A vertical slide hangs on the nose of a horizontal arm, and this piece joins the two. Take zero at the lower end of the slide's back, on its centreline, with x up and y left. The slide is 60 mm wide and 274 tall, with M4 threads at (80, ±25) and (240, ±25) and sockets for 4 mm dowels at (165, ±15). The arm's end face reaches from x -8 to 58; it has M5 threads at x 20 and 48 on y -4 and -74, and 5 mm dowels at (48, -17) and (48, -61). Slide, head and payload weigh 7 kg and put about 11 Nm on the joint when the head accelerates upward at 10 m/s². The arm's earth wire ends here on an M4 screw. 120 a year, indoors.

The two bolt patterns don't line up, so a flat plate between them carries both. It is 6061-T6, milled from both faces and anodised, 284 x 111 x 12 mm. It backs the slide over its full height and reaches past the arm's outer screws.

The order of fitting decides the holes. The plate goes on the arm first, with M5 heads sunk 6 mm into its front so that the slide can lie flat over them. The slide is then screwed from behind. Its M4 holes are at x 80 and 240, above the arm's top at 58, where a key can reach them. The threaded earth point is at (72, 10) for the same reason. Anodising insulates, though, and a plate coated all over would give the earth no sure contact. So the earth thread is masked with a 10 mm circle round it on the back, and so are the floors of the M5 counterbores and an 8 mm circle round each M4 hole on the back. The screws then carry the earth on to arm and slide, whose designers are asked to keep the M5 and M4 threads bare too.

The arm's dowels enter a hole and a slot from the back, 8.5 mm deep; the slide's stand in 8 mm deep holes in the front. All are blind, so no pin can work through. The 11 Nm over 28 mm of screw spacing is about 200 N a screw.

The model, in CadQuery:

```python
"""Z bracket, drawn lying flat: x is up and y left on the machine, and z = 0 is the front, against the slide."""

import cadquery as cq

TABLE_Z = 980
Z_TRAVEL = 100
CARRIAGE_L = 150
CARRIAGE_H = 73
BUFFER_L = 20
OVERRUN = 9
END_ROOM = BUFFER_L + OVERRUN + CARRIAGE_L / 2
NOSE_SCREWS, NOSE_DOWELS = [(y, z) for y in (-35, 35) for z in (10, 38)], [(-22, 10), (22, 10)]
SADDLE_T = 20
X_START = -373
X_OUT = 225
ARM_X = X_START + END_ROOM + X_OUT
SADDLE_Z = TABLE_Z + CARRIAGE_H
ARM_TOP = SADDLE_Z + SADDLE_T + CARRIAGE_H
Z_AXIS_X = -83
Z_START = 1088
Z_BRACKET_T = 12
Z_EDGE = 30
Z_FOOT_T = 10
Z_HEAD_Y = -83
Z_CARRIAGE_L = 116
Z_BUFFER_L = 25
Z_OVERRUN = 4
Z_END_ROOM = Z_BUFFER_L + Z_OVERRUN + Z_CARRIAGE_L / 2
Z_LENGTH = Z_TRAVEL + 2 * Z_END_ROOM
Z_FIXINGS, Z_DOWELS = [(x, y) for x in (80, 240) for y in (-25, 25)], [(165, -15), (165, 15)]
ARM_EARTH_AT = (72, 10)
CLEAR = {3: 3.4, 4: 4.5, 5: 5.5, 6: 6.6, 12: 13.5, 16: 18}
CAP_HEAD = {3: (5.5, 2.5), 4: (7, 3), 5: (8.5, 4), 6: (10, 5), 12: (18, 10)}  # head, key
DOWEL_SLOT = 1


def on_nose(points):
    """Turns places on the arm's end face (right of its middle, down from its top) into the slide's x and y."""
    return [(ARM_TOP - z - Z_START, Z_AXIS_X - ARM_X - y) for y, z in points]


front = cq.Workplane("XY")
back = cq.Workplane("XY", origin=(0, 0, -Z_BRACKET_T))
hole_at, slot_at = on_nose(NOSE_DOWELS)

# Masked from the anodising: the earth thread and 10 mm round it on the back, the counterbores' floors, and 8 mm round each of the slide's screw holes on the back
part = (
    cq.Workplane("XY", origin=(-Z_FOOT_T, Z_HEAD_Y + 2, -Z_BRACKET_T))
    .box(Z_LENGTH + Z_FOOT_T, Z_EDGE - Z_HEAD_Y - 2, Z_BRACKET_T, centered=False)
    .edges("|Z")
    .fillet(2)
)

# Clearance holes for ISO 4762 screws
part = (
    part.copyWorkplane(front)
    .pushPoints(on_nose(NOSE_SCREWS))
    .cboreHole(CLEAR[5], CAP_HEAD[5][0] + 0.5, 6)
)

# Goes over a pair of dowels: the hole locates, and the slot, which points at it, clocks the piece whatever their distance
part = (
    part.copyWorkplane(back)
    .pushPoints([hole_at])
    .circle(5 / 2)
    .cutBlind(8.5)
    .pushPoints([hole_at])
    .circle((5 - 0.2) / 2)
    .cutBlind(8.5 + 1)
    .pushPoints([slot_at])
    .slot2D(DOWEL_SLOT + 5, 5, 90)
    .cutBlind(8.5)
)

# Blind H7 dowel holes, drilled a little deeper; each dowel lies shut in between two
part = (
    part.copyWorkplane(front)
    .pushPoints(Z_DOWELS)
    .circle(4 / 2)
    .cutBlind(-8)
    .pushPoints(Z_DOWELS)
    .circle((4 - 0.2) / 2)
    .cutBlind(-(8 + 1))
)

part = (
    part.copyWorkplane(front)
    .pushPoints([ARM_EARTH_AT])
    .hole(4)
    .pushPoints(Z_FIXINGS)
    .hole(CLEAR[4])
)

result = part
```
